- Carries three topping dispensers side by side over a common funnel. 300 a year.
- Datum: outlet of the middle dispenser, at the level of the dispensers' undersides; x sideways, y backward, z up.
- Dispensers: 66 mm wide, from y −22 to 150, at x −70, 0 and 70. Each drops its topping through a 22 mm outlet at y 0.
- Each is held from below by two M5 thumb screws, 22 mm right of its centre at y 45 and 22 mm left at y 125.
- The wall that bears the shelf has its face at y 170, with M5 threads at x −94 and 98, z −20 and −38.
- A funnel plate hangs directly underneath, on the front thumb screws.
- Total load about 70 N, centred 100 mm from the wall.
- Crumbs, syrup, daily wiping. The next unit starts at x 140; before it, three 6 mm sauce tubes on the funnel plate rise past the shelf, from x 111.

A single angle does this: one flat shelf, one flange on the wall, one bend. I choose 304 stainless, since it is wiped daily and food falls through it.

The moment at the wall is 70 N × 100 mm = 7 N m. With a width of 212 mm and 3 mm of sheet, the section modulus is 212 × 3² / 6 = 318 mm³, so the stress at the bend is 22 MPa. No gussets are needed, and the underside stays free for the funnel plate.

The shelf reaches forward to y −28, 6 mm past the dispensers. Three 24 mm holes clear the 22 mm outlets by 1 mm all round, so that no edge catches crumbs. Six 5.5 mm holes pass the thumb screws.

The flange hangs down 48 mm, below the dispensers and clear of whatever drives them from behind. Its lower edge presses on the wall under the screws. Laser, brush and one bend make it, and passivation finishes it. A hand wipes along it daily, and the laser leaves sharp edges: before bending, all cut edges are broken by 0.3 mm on both faces, those of the holes too. Square front corners would catch the hand, so both are rounded to 5 mm. The rounding ends at y −23, 1 mm in front of the dispensers, which keep their whole seat.

The part in FreeCAD (millimetres):

```python
"""Topping shelf."""

import math

import FreeCAD as App
import Part
from FreeCAD import Vector

FRONT = Vector(0, -1, 0)
DOWN = Vector(0, 0, -1)
CLEAR = {3: 3.4, 4: 4.5, 5: 5.5, 6: 6.6, 8: 9}  # clearance holes


def grid(us, vs):
    """Every pair of the two lists."""
    return [(u, v) for u in us for v in vs]


HEAVY = 3
EDGE_BREAK = 0.3  # the cut edges are brushed to this in the flat, on both faces
BULKHEAD_Y = 460
LINE_Y = 290  # the outlets; this, BULKHEAD_Y and TOPPING_X are places in the whole machine
TOPPING_X = -330
TOPPING_PITCH = 70
LANES = [TOPPING_X + k * TOPPING_PITCH for k in (-1, 0, 1)]
TROUGH_SCREW_YS = (45, 125)
TOPPING_SHELF_SCREWS = grid((-94, 98), (-20, -38))


def side(y, z):
    """A point on the plane of the shelf's left end."""
    return Vector(-106, y, z)


def on_y(y, points):
    return [(x, y, z) for x, z in points]


def on_z(z, points):
    return [(x, y, z) for x, y in points]


def moved(points, *by):
    return [tuple(a + b for a, b in zip(p, by)) for p in points]


def holes(part, points, way, d, depth):
    """A hole from each point along way."""
    return part.cut([Part.makeCylinder(d / 2, depth, Vector(*p), way) for p in points])


def bend(y, z, r):
    """A quarter arc about (y, z), from the back to the top."""
    s = r * math.sqrt(0.5)
    return Part.Arc(side(y + r, z), side(y + s, z + s), side(y, z + r)).toShape()


def break_edges(part, t, size):
    """Chamfers the cut edges of a sheet t thick. Round holes are passed over."""
    def across(edge):
        return isinstance(edge.Curve, Part.Line) and abs(edge.Length - t) < 1e-4

    cut_faces = [face for face in part.Faces if any(across(edge) for edge in face.Edges)]
    edges = [edge for face in cut_faces for edge in face.Edges
             if not across(edge) and len(edge.Vertexes) > 1]
    return part.makeChamfer(size, edges)


TROUGH_SCREWS = list(zip((22, -22), TROUGH_SCREW_YS))
LANE_XS = [x - TOPPING_X for x in LANES]

back = BULKHEAD_Y - LINE_Y
bend_y, bend_z = back - 2 * HEAVY, -2 * HEAVY  # the bend has an inside radius of HEAVY
flange = Part.makePolygon([
    side(back - HEAVY, bend_z), side(back - HEAVY, -48), side(back, -48), side(back, bend_z),
])
shelf = Part.makePolygon([
    side(bend_y, 0), side(-28, 0), side(-28, -HEAVY), side(bend_y, -HEAVY),
])
profile = Part.Wire(
    flange.Edges + [bend(bend_y, bend_z, 2 * HEAVY)] + shelf.Edges + [bend(bend_y, bend_z, HEAVY)]
)
part = Part.Face(profile).extrude(Vector(212, 0, 0))

front_corners = [e for e in part.Edges
                 if abs(e.CenterOfMass.y + 28) < 1e-3 and abs(e.Length - HEAVY) < 1e-3]
part = part.makeFillet(5, front_corners)  # the front corners, for the hand that wipes them
part = holes(part, [(x, 0, 0) for x in LANE_XS], DOWN, 24, HEAVY)
part = holes(part, on_z(0, [p for x in LANE_XS for p in moved(TROUGH_SCREWS, x, 0)]), DOWN, CLEAR[5], HEAVY)
part = holes(part, on_y(back, TOPPING_SHELF_SCREWS), FRONT, CLEAR[5], HEAVY)
part = break_edges(part, HEAVY, EDGE_BREAK)
part = part.makeChamfer(EDGE_BREAK, [e for e in part.Edges if len(e.Vertexes) == 1])  # the holes, which are wiped too

result = part
Part.show(result)
```
